- Fixed foot of a small robot arm; the first joint is bolted on top and the supply plugs in at the side.
- Datum: the underside, on the joint's vertical axis; angles from the front.
- Below: four M6 on a 110 mm circle at 45°, 135°, 225° and 315°, and 6 mm pins on a 104 mm circle at 67.5° and 247.5°.
- Above, at 28 mm height: a 70 mm pilot, 4.5 mm deep, with an O-ring. Eight M4 on a 77 mm circle from 22.5°, reaching 7 mm in, and a 3 mm pin at 281.25°.
- Connector at 180°, facing outward 58 mm from the axis, centred 12 mm up: flange 21 x 32 mm, M3 screws 12.5 mm either side, 15 mm lead hole.
- Three leads turn up from the connector through the middle.
- Twist and tipping to 80 N m. Dust and splashes. 1,000 a year.

The base is a hollow flared shape with pads and pockets, which would waste much metal if cut from solid. A thousand a year pays for a gravity die but hardly for a pressure die, so I cast it in A356, then mill the seats and paint it.

The foot is 124 mm across. Tipping at 80 N m pulls the M6 screws with under 500 N each, so four are ample. Six pockets, drafted 2°, lighten the flare. Four of them open the way to the M6 heads, which sit on faces spotted into a 7 mm thick foot.

The top has a 70 mm bore, 5 mm deep, with a lead-in for the O-ring. The M4 threads are 8 mm deep, but the screws reach only 7 mm in: 1.75 diameters, a little short of the two that cast aluminium asks. Tipping pulls each with at most 2 x 80 / (8 x 0.0385) = 520 N, and 7 mm of thread holds about 5 kN, so it is enough.

The hollow below runs out into the connector's pad, so the leads can bend upward freely. A 2 mm recess round its mouth takes a cover bonded in against dust and splashes.

The model, in CadQuery:

```python
"""Base."""

import math
import cadquery as cq

SHOULDER_HEIGHT = 105
PITCH = {2: 0.4, 2.5: 0.45, 3: 0.5, 4: 0.7, 5: 0.8, 6: 1}
CLEAR = {2: 2.4, 2.5: 2.9, 3: 3.4, 4: 4.5, 5: 5.5, 6: 6.6}
DOWEL_ANGLE = 281.25
FLANGE_SCREWS = 8

# the large joint, which stands on the base
NECK_R, OUT, RIM = 45, 65, 5
SCREW, SCREW_LENGTH, SCREW_CIRCLE = 4, 12, 38.5
DOWEL, PILOT_R, PILOT = 3, 35, 4.5

BASE_R, DISC, BASE_CIRCLE, BASE_FOOT = 62, 12, 55, 7
BASE_HEIGHT = SHOULDER_HEIGHT - OUT - DISC
PAD_WIDTH, PAD_REACH, PAD_HEIGHT = 34, 59.5, 25
POCKET_ANGLES, POCKET_WIDTH = (45, 90, 135, 225, 270, 315), 27
BENCH_CIRCLE, BASE_PIN, BASE_PIN_ANGLES = 52, 6, (67.5, 247.5)
SOCKET_HEIGHT = 12
SOCKET_HOLE = 15
SOCKET_SCREWS = 12.5
COVER_RECESS = 2
COVER_PLAY = 0.6


def outline(corners):
    """A sketch through corners (u, v) or (u, v, fillet radius)."""
    points = [c[:2] for c in corners]
    sketch = cq.Sketch().polygon(points + points[:1])
    for corner in corners:
        if len(corner) > 2:
            nearest = cq.selectors.NearestToPointSelector((corner[0], corner[1], 0))
            sketch = sketch.reset().vertices(nearest).fillet(corner[2])
    return sketch.reset()


def turned(corners):
    """The outline, revolved about Z"""
    return cq.Workplane("XZ").placeSketch(outline(corners)).revolve(360, (0, 0, 0), (0, 1, 0))


def polar(r, angle):
    return r * math.cos(math.radians(angle)), r * math.sin(math.radians(angle))


def spaced(count, first=0):
    return [first + 360 * k / count for k in range(count)]


def around(r, z, angles, below=False):
    """Places on a circle that look along +Z, or along -Z."""
    return [cq.Location(cq.Vector(*polar(r, a), z), cq.Vector(1, 0, 0), 180 if below else 0) for a in angles]


def drill(body, kind, d, depth, places):
    """Cuts like holes; each place looks out of the work. Kinds: drill, tap, ream."""
    r = d / 2
    if kind == "drill":
        floor = [(0, -depth)]
    else:
        if kind == "tap":
            core, drill_depth = round(d - PITCH[d], 2) / 2, depth + 3 * PITCH[d]
        else:
            core, drill_depth = round(d - 0.2, 1) / 2, depth + 1
        floor = [(core, -depth), (core, -drill_depth), (0, -drill_depth - 0.6 * core)]
    cutter = turned([(0, 0), (r, 0), (r, -depth), *floor]).val()
    for place in places:
        body = body.cut(cq.Workplane(obj=cutter.moved(place)))
    return body


FLANGE_ANGLES = spaced(FLANGE_SCREWS, 180 / FLANGE_SCREWS)


def base_skin():
    """A flared foot with six pockets, a label pad at +X and the connector's pad at -X."""
    skin = turned([(0, 0), (BASE_R, 0), (BASE_R - 0.3, BASE_FOOT + 1, 9),
                   (NECK_R + 1, BASE_HEIGHT - 3, 4), (NECK_R, BASE_HEIGHT), (0, BASE_HEIGHT)])

    pocket = (
        cq.Workplane("XY", origin=(NECK_R + 11.5, 0, BASE_FOOT))
        .placeSketch(cq.Sketch().trapezoid(POCKET_WIDTH + 14, 20, 71, angle=90).vertices().fillet(3).reset())
        .extrude(BASE_HEIGHT, taper=-2)
    )
    for angle in POCKET_ANGLES:
        skin = skin.cut(pocket.rotate((0, 0, 0), (0, 0, 1), angle))

    top = (PAD_WIDTH - 1) / 2
    foot = top + PAD_HEIGHT * math.tan(math.radians(2))
    pads = (
        cq.Workplane("YZ")
        .polyline([(-foot, 0), (foot, 0), (top, PAD_HEIGHT), (-top, PAD_HEIGHT)])
        .close()
        .extrude(PAD_REACH + 0.5, both=True)
    )

    # the ends of the pads lean inwards
    low, high = -1, BASE_HEIGHT + 1
    x_low, x_high = PAD_REACH - 0.035 * low, PAD_REACH - 0.035 * high
    ends = (
        cq.Workplane("XZ")
        .polyline([(-x_low, low), (x_low, low), (x_high, high), (-x_high, high)])
        .close()
        .extrude(BASE_R + 10, both=True)
    )
    return skin.union(pads).intersect(ends)


def base_cover_sketch(play=0):
    return (
        cq.Sketch()
        .rect(2 * PAD_REACH - 7 + 2 * play, PAD_WIDTH - 9 + 2 * play)
        .vertices()
        .fillet(5 + play)
        .reset()
        .circle(45 + play)
        .clean()
    )


def base_room():
    """The hollow under the base, which runs out into both pads"""
    bore = PILOT_R - 1.5
    room = turned([(0, -3), (41.5, -3), (41, 9, 3), (bore, 16, 3), (bore - 0.5, BASE_HEIGHT + 3), (0, BASE_HEIGHT + 3)])
    pads = (
        cq.Workplane("XY", origin=(0, 0, -3))
        .placeSketch(cq.Sketch().rect(2 * PAD_REACH - 12, PAD_WIDTH - 15).vertices().fillet(3).reset())
        .extrude(PAD_HEIGHT - 1.5, taper=2)
    )
    recess = (
        cq.Workplane("XY", origin=(0, 0, -3))
        .placeSketch(base_cover_sketch(COVER_PLAY + 0.2))
        .extrude(COVER_RECESS + 3, taper=2)
    )
    return room.union(pads).union(recess)


part = base_skin().cut(base_room())

# The H7 bore that takes a flange's pilot, with its lead-in
seat_bore = turned([(0, 0), (PILOT_R + 0.5, 0), (PILOT_R, -0.5), (PILOT_R, -PILOT - 0.5), (0, -PILOT - 0.5)])
part = part.cut(seat_bore.translate((0, 0, BASE_HEIGHT)))

# the socket's face
socket_x = 1.5 - PAD_REACH
part = part.cut(cq.Workplane("XY").box(10, 60, 60).translate((socket_x - 5, 0, SOCKET_HEIGHT)))

# The screw circle and the dowel of a face that takes a flange
part = drill(part, "tap", SCREW, SCREW_LENGTH - RIM + 1, around(SCREW_CIRCLE, BASE_HEIGHT, FLANGE_ANGLES))
part = drill(part, "ream", DOWEL, DOWEL + 2, around(SCREW_CIRCLE, BASE_HEIGHT, [DOWEL_ANGLE]))

# base screws, pins and spot faces
part = drill(part, "drill", CLEAR[6], BASE_FOOT, around(BASE_CIRCLE, 0, spaced(4, 45), True))
part = drill(part, "ream", BASE_PIN + 0.03, BASE_PIN + 0.5, around(BENCH_CIRCLE, 0, BASE_PIN_ANGLES, True))
part = drill(part, "drill", 12.5, 0.5, around(BASE_CIRCLE, BASE_FOOT, spaced(4, 45)))

# socket and socket screws
socket, *socket_screws = [
    cq.Location(cq.Vector(socket_x, y, SOCKET_HEIGHT), cq.Vector(0, 1, 0), -90)
    for y in (0, -SOCKET_SCREWS, SOCKET_SCREWS)
]
part = drill(part, "drill", SOCKET_HOLE, 8, [socket])
part = drill(part, "tap", 3, 7, socket_screws)

result = part
```
